Each end of a loader's 9 m overhead beam is boxed in where it stands on its column, and this part is one side of that box. It lies against the side of a steel box tube 304.8 mm high and stands on the same flat foot plate, which is 570 mm long; measured from the foot's inner end, the tube stops at 515.5 mm and a 9.5 mm plate closes it, and a lid will lie on top, no more than 400 mm above the foot. When the carriage runs into its end stop, 25 kN m goes from beam to foot in the plane of this part, half of it through each side; the beam works indoors, and 160 sides are needed a year.

The load lies in the part's own plane, so a flat plate is enough. It is laser-cut from 9.53 mm S235, which welds readily to the tube and foot, and is painted with the beam.

The length is 525 mm: the tube's 515.5 plus the closing plate, so one straight edge finishes flush with the box's end. Along the foot, the plate has a section modulus of 9.53 x 525² / 6 = 438,000 mm³. Its 12.5 kN m share gives 29 MPa there, low enough for plain fillet welds.

The height is 368 mm, 63 above the tube. The lid then closes a second cell over the tube, and the tube's upper corner can be welded to the cheek before the lid goes on. There are no holes or notches. A plain rectangle nests without waste and fits either side and either end.

CAD program (CadQuery, mm):

```python
"""Box cheek."""

import cadquery as cq

T10 = 9.53
BOX_L, BOX_H = 525, 368

result = cq.Workplane("XY").box(BOX_L, BOX_H, T10, centered=False)
```
